A round cap covers the last motor in a robot's wrist, and this part seals the joint between cap and housing against oil mist and washing spray. Both lands are flat and 142 mm across outside; the housing is open to 119 mm and the cap to 107 mm, and four M5 screws pass through on a 130 mm circle, 90° apart. The cap is placed for a joint 1.2 mm thick when tight, it comes off whenever the motor is changed, and 1,000 seals are needed a year.

Two flat lands and a 1.2 mm joint call for a flat ring that starts thicker. I take 1.5 mm NBR sheet, which the screws squeeze by 0.3 mm, or 20%. NBR stands the oil, and a loose ring is easily renewed when the cap has been off.

The ring is 142 mm outside and 119 mm inside. It covers the whole of the narrower land, the housing's, and doesn't reach into the motor's room.

Four 5.5 mm holes let the M5 screws through and also hold the ring in place while the cap goes on. They leave 3.25 mm of rubber outside and 2.75 mm inside, the narrowest places of the seal. A steel-rule die cuts outline, opening and holes in one stroke, so they stay true to each other.

The model, in build123d:

```python
"""Motor cap gasket."""

import math
from collections import namedtuple
from build123d import *

Bolts = namedtuple("Bolts", "side level places m length grip")  # level: the tapped face; grip: what the heads clamp


def polar(radius, angle, centre=(0, 0)):
    return (centre[0] + radius * math.cos(math.radians(angle)), centre[1] + radius * math.sin(math.radians(angle)))


def bearing_to(a, b):
    return math.degrees(math.atan2(b[1] - a[1], b[0] - a[0]))


def circle_of(d, count, centre=(0, 0), turn=0):
    return [polar(d / 2, turn + (k + 0.5) * 360 / count, centre) for k in range(count)]


def ring_of(corners, pitch):
    """Places at the corners of an outline and evenly along its sides, at most a pitch apart."""
    sides = [(a, bearing_to(a, b), math.dist(a, b), math.ceil(math.dist(a, b) / pitch)) for a, b in zip(corners, corners[1:] + corners[:1])]
    return [polar(length * k / count, angle, start) for start, angle, length, count in sides for k in range(count)]


def oblong(u0, u1, v0, v1, r):
    """The four corner discs of a rounded rectangle."""
    return [(u1 - r, v0 + r, r), (u1 - r, v1 - r, r), (u0 + r, v1 - r, r), (u0 + r, v0 + r, r)]


DRAFT = 1.5
LID_T, GASKET_SHEET, GASKET = 3, 1.5, 1.2  # sheet covers; their gaskets free and squeezed
CLEAR = {3: 3.4, 4: 4.5, 5: 5.5, 6: 6.6, 8: 9, 10: 11, 12: 13.5, 16: 17.5}
BASE_BACK = -627
BOX_TOP = 156
BOX_LID, PLATE_HALF, PLATE_Z, PLATE_T = oblong(-595, -345, -115, 115, 20), (122, 46), 84, 4
PLATE = oblong(-PLATE_HALF[0], PLATE_HALF[0], PLATE_Z - PLATE_HALF[1], PLATE_Z + PLATE_HALF[1], 8)
BOX_WINDOW, PLATE_WINDOW = oblong(-572, -368, -92, 92, 14), oblong(-102, 102, PLATE_Z - 28, PLATE_Z + 28, 10)
BOX_LID_BOLTS = Bolts("+Z", BOX_TOP, [(x, y) for x in (-575, -470, -365) for y in (-103, 103)], 6, 12, LID_T + GASKET)
PLATE_BOLTS = Bolts("-X", BASE_BACK, [(y, PLATE_Z + z) for y in (-112, 0, 112) for z in (-38, 38)], 6, 14, PLATE_T + GASKET)
BOX_FACE = 235
BOARD_LID = [(4, 372, 14), (222, 372, 14), (222, 548, 14), (128, 606, 14), (72, 606, 14), (4, 438, 14)]
BOARD_WINDOW = [(24, 388, 12), (204, 388, 12), (204, 538, 12), (122, 588, 12), (84, 590, 12), (24, 436, 12)]
BOARD_LID_PITCH = 65  # so that the sheet squeezes its gasket all round
BOARD_LID_BOLTS = Bolts("+Y", BOX_FACE, ring_of([(1, 368), (225, 368), (225, 550), (130, 609), (70, 609), (1, 439)], BOARD_LID_PITCH), 6, 12, LID_T + GASKET)
HATCH_X, HATCH_Y = 402, 96
HATCH = [(HATCH_X + x, z, r) for x, z, r in ((48, -24, 19), (72, 0, 20), (48, 24, 19), (-48, 24, 19), (-76, 0, 16), (-48, -24, 19))]
HATCH_WINDOW = [(HATCH_X - 42, 0, 28), (HATCH_X + 42, 0, 28)]
HATCH_BOLTS = Bolts("+Y", HATCH_Y, [(HATCH_X + x, z) for x in (-48, 48) for z in (-35, 35)], 5, 12, LID_T + GASKET)
LEFT_FACE = 122
RIGHT_FACE = -184
LEFT_CHEEK, RIGHT_CHEEK = [(0, 0, 106), (-356, 0, 86)], [(0, 0, 109), (-262, 0, 105)]
LEFT_BOLTS = Bolts("+Y", LEFT_FACE, [(x, s * z) for x, z in ((70, 70), (-95, 94), (-241, 85.5), (-405, 62)) for s in (-1, 1)], 6, 20, 10)
RIGHT_BOLTS = Bolts("-Y", RIGHT_FACE, [(x, s * z) for x, z in ((89, 51), (0, 102.5), (-131, 100.5), (-262, 98.5), (-347, 50)) for s in (-1, 1)], 5, 20, 12)
TILT_R = 71
TILT_BACK = -74
TILT_CAP_BOLTS = Bolts("-X", TILT_BACK, circle_of(130, 4), 5, 16, 8)
WAY = {"+X": Vector(1, 0, 0), "-X": Vector(-1, 0, 0), "+Y": Vector(0, 1, 0), "-Y": Vector(0, -1, 0), "+Z": Vector(0, 0, 1), "-Z": Vector(0, 0, -1)}


def spot(side, level, place=(0, 0)):
    u, v = place[:2]
    return Vector({"X": (level, u, v), "Y": (u, level, v), "Z": (u, v, level)}[side[-1]])


def facing(side, level, place=(0, 0), turn=0):
    """A location on a face, z out of it, x along the bearing `turn`."""
    return Location(Plane(spot(side, level, place), spot(side, 0, polar(1, turn)), WAY[side]))


def belt(discs, grow=0):
    """Start, middle and end of each arc of a belt laid anticlockwise round the discs."""
    discs = [(u, v, r + grow) for u, v, r in discs]
    normals = [bearing_to(a, b) - math.degrees(math.acos((a[2] - b[2]) / math.dist(a[:2], b[:2]))) for a, b in zip(discs, discs[1:] + discs[:1])]
    return [[polar(d[2], a + f * ((b - a) % 360), d) for f in (0, 0.5, 1)] for d, a, b in zip(discs, normals[-1:] + normals, normals)]


def joined(arcs):
    """A face bounded by arcs and sharp corners, with straight lines between them."""
    edges = []
    for arc, following in zip(arcs, arcs[1:] + arcs[:1]):
        if len(arc) == 3:
            edges.append(Edge.make_three_point_arc(*arc))
        if (following[0] - arc[-1]).length > 1e-6:
            edges.append(Edge.make_line(arc[-1], following[0]))
    return Face(Wire(edges))


def outline(axis, level, discs, grow=0):
    if len(discs) == 1:
        return Face(Wire.make_circle(discs[0][2] + grow, Plane(facing("+" + axis, level, discs[0]))))
    return joined([[spot(axis, level, p) for p in arc] for arc in belt(discs, grow)])


def cornered(corners):
    """A face from corners (point, radius)."""
    arcs = []
    for (before, _), (p, r), (after, _) in zip(corners[-1:] + corners, corners, corners[1:] + corners[:1]):
        a, b = (before - p).normalized(), (after - p).normalized()
        half = math.radians(a.get_angle(b)) / 2
        arcs.append([p + a * (r / math.tan(half)), p + (a + b).normalized() * (r / math.sin(half) - r), p + b * (r / math.tan(half))] if r else [p])
    return joined(arcs)


def pad(axis, foot, top, discs, edge=0, draft=DRAFT, grow=0):
    """An outline drawn from one level to another, with draft and a rounded top edge."""
    way = spot(axis, top - foot).normalized()
    sketch = outline(axis, foot, discs, grow)
    with BuildPart() as form:
        extrude(sketch if sketch.normal_at().dot(way) > 0 else -sketch, abs(top - foot), taper=draft)
        if edge:
            fillet(form.faces().sort_by(Axis((0, 0, 0), way))[-1].edges(), edge)
    return form.part


def spun(axis, profile, centre=(0, 0), seam=-90):
    """A profile of (radius, level) or (radius, level, corner radius), revolved."""
    corners = [(spot(axis, p[1], polar(p[0], seam, centre)), p[2] if len(p) > 2 else 0) for p in profile]
    with BuildPart() as form:
        revolve(cornered(corners), Axis(spot(axis, 0, centre), WAY["+" + axis]))
    return form.part


def boss(axis, foot, top, place, r, edge=3, draft=DRAFT):
    return spun(axis, [(0, foot), (r, foot), (r - abs(top - foot) * math.tan(math.radians(draft)), top, edge), (0, top)], place)


def remove(*solids):
    add(list(solids), mode=Mode.SUBTRACT)


def flat(sketch, thick, holes=(), windows=()):
    """A flat piece with round holes [(places, d)] and windows."""
    extrude(sketch, thick, dir=(0, 0, 1))
    remove(*(boss("Z", -1, thick + 1, p, d / 2, 0, 0) for places, d in holes for p in places), *(pad("Z", -1, thick + 1, w, draft=0) for w in windows))


GASKETS = {"base cover": (BOX_LID, BOX_WINDOW, BOX_LID_BOLTS, 0), "connector plate": (PLATE, PLATE_WINDOW, PLATE_BOLTS, 0), "board cover": (BOARD_LID, BOARD_WINDOW, BOARD_LID_BOLTS, 0),
           "hatch": (HATCH, HATCH_WINDOW, HATCH_BOLTS, 0), "wrist cover": (LEFT_CHEEK, LEFT_CHEEK, LEFT_BOLTS, 16), "cheek cover": (RIGHT_CHEEK, RIGHT_CHEEK, RIGHT_BOLTS, 13),
           "motor cap": ([(0, 0, TILT_R)], [(0, 0, 59.5)], TILT_CAP_BOLTS, 0)}
name = "motor cap"

rim, window, bolts, inset = GASKETS[name]
with BuildPart() as sheet:
    flat(outline("Z", 0, rim), GASKET_SHEET, [(bolts.places, CLEAR[bolts.m])], [[(u, v, r - inset) for u, v, r in window]])

result = sheet.part
```
